This body of a small outdoor servo carries motor, position sensor and circuit board below its floor and gears above; 100,000 are needed a year. Heights run from its lower rim and x from mid-length: the motor (17.1 mm can, 6.15 x 1.6 pilot, two M2 screws 10.2 apart) bears at height 20.4, x 10.3, its 3.8 mm pinion ending at 23.6 and meshing towards x 1.0 with gear 1 (16 mm across, 22.25 to 22.95), with a fixed 2 mm pin above it from 24.7, on which gear 2 turns, its 8.8 mm cup open downwards from 26.7 to 23.2; a 6 x 1.2 bush sits at x 1.0, height 20.95; a 6 mm bore bearing, 2.5 wide, sits at x -10.2, height 23.6, round the sensor's 3 mm shaft; the sensor's 11 x 9 x 4.8 body lies below with its top at 20.2, a 5 x 1 boss on that, and two 1.7 mm screws 12.7 apart across the case; and the board's top lies at 2.8. Covers meet it at heights 0 (40.6 x 20.2 outline, 0.5 mm sealing cord) and 21.0, four 2 mm screws pass on 35.5 x 15.1, the bearing pushes sideways with 250 N, and axes must hold within 0.06 mm.

Every axis starts from this part, so one moulding in PA6-GF30 holds all the lower seats. Walls and deck are 1.2 mm thick, but the end wall thins to 1.1 mm beside the motor.

The bearing sits on a hollow post, 5.98 mm outside and 3.3 mm inside, which lets the sensor's shaft through. Reckoned as a 6.05 mm tube at the deck, it sees 250 x 3.25 / 19.8 = 41 MPa. Two ribs brace its foot, but a 5.05 mm recess for the sensor, 1.0 mm deep from below, thins the deck under it, so the post needs a load test.

Over the motor pinion stands a hood, open towards x 1.0 so that the pinion can mesh. Its top grips the fixed pin in a 1.99 mm hole.

Below the deck, a partition cradles the motor, four ledges take the board, and two cheeks key the sensor. All are drafted to draw downwards.

The screw holes narrow to a waist where two mould pins meet, since one long pin would need more taper. The lower rim has a rebate 0.38 mm deep behind a 0.45 mm lip, which squeezes the 0.5 mm cord by 24%.

The part in CadQuery (millimetres):

```python
"""Middle case. Heights here count from the servo's underside, 5.6 mm below this part's lower rim."""

import math
import cadquery as cq

LENGTH, WIDTH, CORNER_R = 40.6, 20.2, 1.2
DRAFT = 0.5
LOWER_SEAM = 5.6
UPPER_SEAM = 26.6
SEAM_BREAK = 0.15
OUTPUT_X = -10.2
CENTRE_X = OUTPUT_X + 11.2
MOTOR_X = CENTRE_X + 9.3  # the end pin stands over the motor
LEAD_IN = 0.3
WHEEL_1_Z = 27.85
WHEEL_2_Z = 28.8
HUB_2_H = 5.0
CUP_WEB = 1.5
THRUST = 0.1
GEAR_1_Z = WHEEL_1_Z - THRUST
GEAR_2_Z = WHEEL_2_Z + HUB_2_H - CUP_WEB - THRUST
PIN_D = 2.0
END_PIN_Z, END_PIN_SEAT_D = 30.3, 1.99  # a push fit, so that the pin stands upright for the cover
PIN_BUSH = (6.0, 1.2)
BUSH_TIGHT = 0.06
BUSH_WALL = 1.1
BUSH_PAD = 0.5
DECK_BUSH_Z = GEAR_1_Z - PIN_BUSH[1]
BEARING_BORE, BEARING_D, BEARING_W = 6.0, 10.0, 2.5  # MR106
INNER_RING_D = 7.2
JOURNAL_D = 5.98
OUTPUT_Z = 29.2
MOTOR_Z = 26.0
MOTOR_D = 17.1
MOTOR_BOSS = (6.15, 1.6)
MOTOR_SCREW_PITCH = 10.2
POT_Z = 25.8
POT_SIZE = (11.0, 9.0, 4.8)
POT_BOSS = (5.0, 1.0)
POT_EAR_T = 1.0
POT_SCREW_Y = 6.35
POT_BACK_Z = POT_Z - POT_SIZE[2]


class Screw:
    def __init__(self, d, pitch, length, head_d, head_h, pilot, clear):
        self.d = d
        self.pitch = pitch
        self.length = length
        self.head_d = head_d
        self.head_h = head_h
        self.pilot = pilot
        self.clear = clear


CASE_SCREW = Screw(2.0, 0.63, 30.0, 3.5, 0.9, 1.7, 2.1)
MOTOR_SCREW = Screw(2.0, 0.4, 3.0, 3.0, 0.6, 2.0, 2.2)
POT_SCREW = Screw(1.7, 0.53, 5.0, 3.4, 1.0, 1.45, 2.0)
CASE_SCREW_PITCH = (35.5, 15.1)
MOTOR_SCREW_Z = MOTOR_Z + MOTOR_SCREW.length - MOTOR_SCREW.d  # spot-faced, so that one diameter of thread engages
WALL = 1.2
TOP_WALL = 1.1
DECK_Z = 27.2
INSIDE_R = 0.3
DECK_R, RIB_ROOT_R, POST_ROOT_R = WALL / 2, 0.7, 0.9  # the middle case's inside corners: under the deck, and up the wall
FIT, ROOM, MOTOR_ROOM = 0.05, 0.2, 0.15  # moulded faces that locate, and that only pass
SCREW_POST_R = 1.8
SCREW_WAIST_Z = 16.0
TOP_POST_R = 1.9
GUIDE_T, GUIDE_Z, GUIDE_FIT, SIDE_GUIDE_X, SIDE_GUIDE_L, END_GUIDE_L = 1.2, 28.3, 0.01, 12.4, 5.4, 8.0  # locate the top cover
OUTPUT_POST_BORE, POST_RIB, POST_RIB_Z = 3.3, 1.0, 28.0
END_POST_D, END_POST_Z, END_POST_FLAT, PINION_ROOM, PINION_ROOM_Z = 8.2, 30.6, 1.1, (4.8, 4.5), 29.5
PARTITION_T, PARTITION_Z, PARTITION_ARC = 0.9, 11.0, 45
RIB_T, RIB_REACH, SIDE_RIB_X, END_RIB_Y = 1.0, 1.5, -0.4, 3.2  # ledges that the board lies on
TONGUE_REACH, TONGUE_Z = 0.9, 6.0  # the side ribs go on through the board's notches
POT_POST_W, POT_CHEEK = 3.6, (8.6, 1.0, 2.8)  # the posts take the ears, and a cheek at each flank keys the body
SEAM_GROOVE = (0.62, 0.38)
SEAM_RING_R = 1.2
SEAM_LIP = 0.45  # each seam ring is stretched round the four screw posts, in a rebate behind this lip
BOARD_T = 0.8
BOARD_Z = 7.6
BOARD_TOP = BOARD_Z + BOARD_T


def lean(height, angle=DRAFT):
    return height * math.tan(math.radians(angle))


def level(z):
    return cq.Workplane("XY", origin=(0, 0, z))


def corners(pitch):
    return [(sx * pitch[0] / 2, sy * pitch[1] / 2) for sx in (-1, 1) for sy in (-1, 1)]


TOP_INSET = lean(UPPER_SEAM - LOWER_SEAM)
LOWER_RING_INSET = SEAM_LIP + SEAM_GROOVE[0] / 2  # of the cord, from the widest outline
MOTOR_SCREWS = [(MOTOR_X, side * MOTOR_SCREW_PITCH / 2) for side in (-1, 1)]
POT_SCREWS = [(OUTPUT_X, side * POT_SCREW_Y) for side in (-1, 1)]
PARTITION_R = MOTOR_D / 2 + ROOM + lean(MOTOR_Z - PARTITION_Z)  # at its free edge
PARTITION_X = MOTOR_X - PARTITION_R * math.cos(math.radians(PARTITION_ARC))


def cylinder(z, radius, height, *spots):
    return level(z).pushPoints(spots).circle(radius).extrude(height)


def cone(z, low_r, high_r, height, *spots):
    solid = cq.Solid.makeCone(low_r, high_r, height)
    return level(z).pushPoints(spots).eachpoint(lambda loc: solid.moved(loc), True)


def rounded(z, size, radius, height, spots=((0, 0),), taper=0):
    """Blocks with rounded upright corners."""
    plan = cq.Sketch().rect(*size).vertices().fillet(radius)
    blocks = [
        cq.Workplane("XY", origin=(x, y, z)).placeSketch(plan).extrude(height, taper=taper).val() for x, y in spots
    ]
    return cq.Workplane(obj=cq.Compound.makeCompound(blocks))


def leaning_block(z, height, x, shift, far):
    """A block right across the case, from a face at x that leans by shift on its way up, to a face at far."""
    outline = [(x, z), (far, z), (far, z + height), (x + shift, z + height)]
    return cq.Workplane("XZ").polyline(outline).close().extrude(WIDTH, both=True)


def room_plan(inset, post_r, root_r=2 * INSIDE_R):
    """The room inside the wall, between the four screw posts."""
    x, y = LENGTH / 2 - inset, WIDTH / 2 - inset
    post_x, post_y = (pitch / 2 - post_r for pitch in CASE_SCREW_PITCH)
    outline = [
        (x, -post_y), (x, post_y), (post_x, post_y), (post_x, y),
        (-post_x, y), (-post_x, post_y), (-x, post_y), (-x, -post_y),
        (-post_x, -post_y), (-post_x, -y), (post_x, -y), (post_x, -post_y),
    ]
    return (
        cq.Sketch()
        .face(cq.Wire.makePolygon([cq.Vector(px, py, 0) for px, py in outline], close=True))
        .vertices("not (>X or <X or >Y or <Y)")
        .fillet(post_r)
        .reset()
        .vertices(">X or <X or >Y or <Y")
        .fillet(root_r)
        .reset()
    )


def seam_rebate(z, inset, post_r):
    """The seat of a seam ring: open to the inside along the walls, and a groove round the screw posts."""
    half = SEAM_GROOVE[0] / 2
    outer = (LENGTH - 2 * (inset - half), WIDTH - 2 * (inset - half))
    inner = (LENGTH - 2 * (inset + half), WIDTH - 2 * (inset + half))
    post = [(size - pitch) / 2 + post_r + FIT for size, pitch in zip(inner, CASE_SCREW_PITCH)]
    spots = corners((inner[0] - post[0], inner[1] - post[1]))
    rebate = rounded(z, outer, SEAM_RING_R + half, SEAM_GROOVE[1])
    return rebate.cut(rounded(z, post, SEAM_RING_R - half, SEAM_GROOVE[1], spots))


def partition():
    """The wall that cradles the motor; it thickens from its free edge up to the deck."""
    height = MOTOR_Z - PARTITION_Z
    grow = lean(height)
    outer_r = PARTITION_R + PARTITION_T
    outer = cone(PARTITION_Z, outer_r, outer_r + grow, height, (MOTOR_X, 0)).union(
        leaning_block(PARTITION_Z, height, PARTITION_X - PARTITION_T, -grow, MOTOR_X)
    )
    inner = cone(PARTITION_Z, PARTITION_R, PARTITION_R - grow, height, (MOTOR_X, 0)).union(
        leaning_block(PARTITION_Z, height, PARTITION_X, grow, LENGTH)
    )
    return outer.cut(inner)


def board_ribs():
    """Ribs that stand in from the wall."""
    height, depth = MOTOR_Z - BOARD_TOP, WALL + RIB_REACH
    grow = 2 * lean(height)
    return (
        level(MOTOR_Z)
        .pushPoints([(SIDE_RIB_X, side * (WIDTH - depth) / 2) for side in (-1, 1)])
        .rect(RIB_T + grow, depth + grow)
        .pushPoints([((depth - LENGTH) / 2, side * END_RIB_Y) for side in (-1, 1)])
        .rect(depth + grow, RIB_T + grow)
        .extrude(-height, taper=DRAFT)
    )


def board_tongues():
    spots = [(SIDE_RIB_X, side * (WIDTH / 2 - WALL)) for side in (-1, 1)]
    tongues = rounded(TONGUE_Z, (RIB_T, 2 * TONGUE_REACH), RIB_T / 2 - FIT, BOARD_TOP - TONGUE_Z, spots)
    return tongues.faces("<Z").edges().chamfer(LEAD_IN)


def potentiometer_seat():
    """Two screw posts above the ears, and two cheeks along the body's flanks."""
    flank_y, ear_z, (cheek_l, cheek_t, cheek_h) = POT_SIZE[1] / 2 + FIT, POT_BACK_Z + POT_EAR_T, POT_CHEEK
    grow = 2 * lean(cheek_h)
    cheeks = (
        level(MOTOR_Z)
        .pushPoints([(OUTPUT_X, side * (flank_y + cheek_t / 2)) for side in (-1, 1)])
        .rect(cheek_l + grow, cheek_t + grow)
        .extrude(-cheek_h, taper=DRAFT)
        .faces("<Z")
        .edges()
        .chamfer(LEAD_IN)
    )
    post_h = MOTOR_Z - ear_z
    grow = lean(post_h)
    posts = rounded(
        MOTOR_Z,
        (POT_POST_W + 2 * grow, 2 * POT_POST_W + 2 * grow),
        POT_POST_W / 4 + grow,
        -post_h,
        [(OUTPUT_X, side * (flank_y + FIT + POT_POST_W)) for side in (-1, 1)],
        taper=DRAFT,
    )
    return cheeks.union(posts)


def bush_pad():
    """It backs the floor of the bush's seat on one side of the partition, as the motor's face does on the other."""
    z = MOTOR_Z - BUSH_PAD
    pad = cone(z, PIN_BUSH[0] / 2, PIN_BUSH[0] / 2 + BUSH_PAD, BUSH_PAD, (CENTRE_X, 0))
    return pad.cut(cylinder(z, MOTOR_D / 2 + PARTITION_T, BUSH_PAD, (MOTOR_X, 0)))


def motor_pocket():
    radius, depth = MOTOR_D / 2 + MOTOR_ROOM, MOTOR_Z - LOWER_SEAM
    pocket = cone(LOWER_SEAM, radius + lean(depth), radius, depth, (MOTOR_X, 0))
    return pocket.faces(">Z").edges().fillet(DECK_R)


def is_root(edge):
    """Upright inside corners: at the wall, at the partition's bends, and between the cheeks and their posts."""
    box, mid = edge.BoundingBox(), edge.Center()
    if box.zlen <= WALL or box.zmin <= BOARD_Z or box.zmax < MOTOR_Z - FIT:
        return False
    if min(LENGTH / 2 - abs(mid.x), WIDTH / 2 - abs(mid.y)) < 2 * WALL:
        return True
    bend_x = PARTITION_X - PARTITION_T
    bend_y = math.sqrt((PARTITION_R + PARTITION_T) ** 2 - (MOTOR_X - bend_x) ** 2)
    cheek_y = POT_SIZE[1] / 2 + FIT + POT_CHEEK[1]
    spots = [(bend_x, bend_y)] + [(OUTPUT_X + side * POT_POST_W / 2, cheek_y) for side in (-1, 1)]
    return any(math.dist((mid.x, abs(mid.y)), spot) < INSIDE_R for spot in spots)


def middle_case_room():
    """What the core forms in the middle case: the room under the deck, and the holes through it."""
    room = (
        level(LOWER_SEAM)
        .placeSketch(room_plan(WALL, SCREW_POST_R, POST_ROOT_R))
        .extrude(MOTOR_Z - LOWER_SEAM, taper=DRAFT)
    )
    # The motor's partition, the board's four ledges and the potentiometer's seat, rounded into wall and deck
    room = room.cut(partition()).cut(board_ribs()).cut(potentiometer_seat())
    room = room.edges().filter(is_root).fillet(RIB_ROOT_R)
    room = room.faces(">Z").edges().fillet(DECK_R)
    room = room.union(motor_pocket()).cut(bush_pad()).cut(board_tongues())
    room = room.union(cylinder(POT_BACK_Z, POT_SCREW.pilot / 2, POT_SCREW.length + WALL / 2, *POT_SCREWS))
    room = room.union(
        cylinder(MOTOR_Z, (POT_BOSS[0] + FIT) / 2, POT_Z + POT_BOSS[1] + ROOM - MOTOR_Z, (OUTPUT_X, 0))
    )
    room = room.union(
        cylinder(MOTOR_Z, OUTPUT_POST_BORE / 2, OUTPUT_Z + BEARING_W - THRUST - MOTOR_Z, (OUTPUT_X, 0))
    )
    room = room.union(seam_rebate(LOWER_SEAM, LOWER_RING_INSET, SCREW_POST_R))
    # Motor pilot, room for its pinion, and its screw holes
    pilot_r, pilot_top = (MOTOR_BOSS[0] + FIT) / 2, MOTOR_Z + MOTOR_BOSS[1] + THRUST
    room = room.union(cylinder(MOTOR_Z, pilot_r, pilot_top - MOTOR_Z, (MOTOR_X, 0)))
    room = room.union(cone(MOTOR_Z, pilot_r + LEAD_IN, pilot_r, LEAD_IN, (MOTOR_X, 0)))
    room = room.union(
        cone(pilot_top, PINION_ROOM[0] / 2, PINION_ROOM[1] / 2, PINION_ROOM_Z - pilot_top, (MOTOR_X, 0))
    )
    return room.union(cylinder(MOTOR_Z, MOTOR_SCREW.clear / 2, MOTOR_SCREW_Z - MOTOR_Z, *MOTOR_SCREWS))


post_top = OUTPUT_Z + BEARING_W - THRUST
case = rounded(LOWER_SEAM, (LENGTH, WIDTH), CORNER_R, UPPER_SEAM - LOWER_SEAM, taper=DRAFT)
case = case.faces(">Z").edges().chamfer(SEAM_BREAK)

# The deck stands up as a spigot in the top cover; six guides reach past it and set the cover without play
case = case.union(
    level(UPPER_SEAM)
    .placeSketch(room_plan(TOP_INSET + TOP_WALL + FIT, TOP_POST_R + ROOM))
    .extrude(DECK_Z - UPPER_SEAM)
)
case = case.faces(">Z").edges().chamfer(LEAD_IN)
inset = TOP_INSET + TOP_WALL + GUIDE_FIT
guides = (
    level(UPPER_SEAM)
    .pushPoints(corners((2 * SIDE_GUIDE_X, WIDTH - 2 * inset - GUIDE_T)))
    .rect(SIDE_GUIDE_L, GUIDE_T)
    .pushPoints([(side * (LENGTH - 2 * inset - GUIDE_T) / 2, 0) for side in (-1, 1)])
    .rect(GUIDE_T, END_GUIDE_L)
    .extrude(GUIDE_Z - UPPER_SEAM, taper=DRAFT)
)
case = case.union(guides).faces(">Z").edges().chamfer(LEAD_IN)

# Output post: a shoulder, cut back for gear 1, two ribs and the bearing's journal
shoulder_r, shoulder_h = INNER_RING_D / 2 + FIT, OUTPUT_Z - DECK_Z
shoulder = cone(DECK_Z, shoulder_r, shoulder_r - lean(shoulder_h), shoulder_h, (OUTPUT_X, 0)).cut(
    leaning_block(
        DECK_Z, shoulder_h, OUTPUT_X + BEARING_BORE / 2 + FIT / 2, -lean(shoulder_h), OUTPUT_X + BEARING_D
    )
)
ribs = (
    level(DECK_Z)
    .center(OUTPUT_X, 0)
    .slot2D(WIDTH - 3 * WALL, POST_RIB, 90)
    .extrude(POST_RIB_Z - DECK_Z, taper=2 * DRAFT)
)
case = case.union(shoulder).union(ribs)
case = case.union(cylinder(OUTPUT_Z, JOURNAL_D / 2, post_top - OUTPUT_Z, (OUTPUT_X, 0)))
case = case.faces(">Z").edges().chamfer(LEAD_IN)

# Boss for the centre pin's bush
boss_r = PIN_BUSH[0] / 2 + BUSH_WALL
case = case.union(cone(DECK_Z, boss_r, boss_r - FIT, GEAR_1_Z - THRUST - DECK_Z, (CENTRE_X, 0)))
case = case.cut(cylinder(DECK_BUSH_Z, (PIN_BUSH[0] - BUSH_TIGHT) / 2, PIN_BUSH[1], (CENTRE_X, 0)))

# End post: a hood over the motor pinion, open to gear 1, that carries the end pin
hood_h = END_POST_Z - DECK_Z
hood_lean = lean(hood_h, 2 * DRAFT)
head_r = MOTOR_SCREW.head_d / 2 + 2 * FIT
hood = (
    cone(DECK_Z, END_POST_D / 2, END_POST_D / 2 - hood_lean, hood_h, (MOTOR_X, 0))
    .cut(leaning_block(DECK_Z, hood_h, MOTOR_X - END_POST_FLAT, hood_lean, MOTOR_X - END_POST_D))
    .cut(cone(DECK_Z, head_r, head_r + hood_lean, hood_h, *MOTOR_SCREWS))
)
case = case.union(hood)
case = case.union(
    cone(PINION_ROOM_Z, PINION_ROOM[1] / 2, PINION_ROOM[1] / 2 - FIT, GEAR_2_Z - PINION_ROOM_Z, (MOTOR_X, 0))
)
case = case.cut(cylinder(END_PIN_Z, END_PIN_SEAT_D / 2, GEAR_2_Z - END_PIN_Z, (MOTOR_X, 0)))
case = case.cut(cone(GEAR_2_Z - LEAD_IN, END_PIN_SEAT_D / 2, PIN_D / 2 + LEAD_IN, LEAD_IN, (MOTOR_X, 0)))
case = case.cut(cylinder(MOTOR_SCREW_Z, head_r, DECK_Z - MOTOR_SCREW_Z, *MOTOR_SCREWS))
case = case.cut(middle_case_room())

# Each case screw's hole narrows to the waist, where the two mould pins meet
waist_r, spots = CASE_SCREW.clear / 2, corners(CASE_SCREW_PITCH)
lower_h, upper_h = SCREW_WAIST_Z - LOWER_SEAM, DECK_Z - SCREW_WAIST_Z
case = case.cut(cone(LOWER_SEAM, waist_r + lean(lower_h), waist_r, lower_h, *spots))
case = case.cut(cone(SCREW_WAIST_Z, waist_r, waist_r + lean(upper_h), upper_h, *spots))

result = case
```
